A robot's head stands on a steel post that rises from inside the torso. The gap between head and torso has to be closed by something that looks like a neck.
- Datum: the torso's flat top, at the centre of its round opening of 110 diameter; y rearward.
- The head's flat underside lies 26 mm above. In front it ends about 45 from the centre; from there the chin rises, to about 4.5 mm higher at 53.
- Directly under the head is a steel plate, 94 in diameter and 4 thick, which carries it. This part is to hang from that plate.
- Through the inside pass the post, 25 in diameter at y -24, the cables, and the heads of three M5 screws at ±31/0 and 0/33.
- The torso's height may vary by a few millimetres. No slit may show, and the part mustn't press on the torso.
- No load. Seen from close by, painted.
- 150 a year.

Since the steel carries the head, this is only a ring. One small ring for each robot doesn't pay for a mould, so it is printed in PETG and painted.

It is 106 across and 34 high, or 38 in front. The lower 8 mm dip into the torso's opening with 2 mm of play all round. So the torso may sit a little high or low without a slit and without touching.

The bore is 88, which passes the post, the cables and the screw heads; the rear screw's head comes closest to the wall, at about 6 mm. On top, a recess 95 wide and 4 deep takes the steel plate flush, so ring and plate meet the head together at the sides and behind. In front the head's flat ends at 45 and the ring reaches 53, so a level rim would leave a wedge-shaped slit under the chin, up to about 4.5 mm high. Over the front quarter the rim therefore rises with the chin, by up to 4.2. That leaves a joint line of 0.3 to 0.4, so that the ring meets the plate before it meets the chin. The plate rests on a ledge and is bonded there, over about 3 mm all round, with the rim's high side to the front.

The ring prints standing up. The recess opens upward and nothing overhangs, so it needs no support and the visible wall stays clean. Its lower edges have 0.5 chamfers. The rim has none, as one would widen the joint under the head. The recess's inner corner is left sharp too: a chamfer there would fill the corner and narrow the floor to 94, which leaves the plate no play, so paint or a tight print would hold it off the ledge.

CAD program (CadQuery, mm):

```python
"""Neck. z = 0 is its lower end, 8 below the torso's top."""

import cadquery as cq

NECK_D = 106
NECK_H = 26
NECK_SINK = 8
NECK_PLATE_D = 94
CHEEK_T = 4
CHIN_Y = 25  # axis of a cone that follows the chin, 0.3 to 0.4 outside it
CHIN_R = 72.7  # at the height of the head's flat
CHIN_TOP_R = 79
CHIN_H = 5

# room for the head; the rim is left rising under the chin
chin = cq.Solid.makeCone(CHIN_R, CHIN_TOP_R, CHIN_H, pnt=cq.Vector(0, CHIN_Y, NECK_H + NECK_SINK))
bore = cq.Workplane("XY").circle(NECK_PLATE_D / 2 - 3).extrude(NECK_H + NECK_SINK)
# the ledge that is bonded under the neck plate
ledge = (
    cq.Workplane("XY", origin=(0, 0, NECK_H + NECK_SINK))
    .circle(NECK_PLATE_D / 2 + 0.5)
    .extrude(-CHEEK_T)
)

result = (
    cq.Workplane("XY")
    .circle(NECK_D / 2)
    .extrude(NECK_H + NECK_SINK + CHIN_H)
    .cut(cq.Workplane(obj=chin))
    .cut(bore)
    .cut(ledge)
    .faces("<Z")
    .edges()
    .chamfer(0.5)  # the recess's corner stays sharp, so that the plate seats
)
```
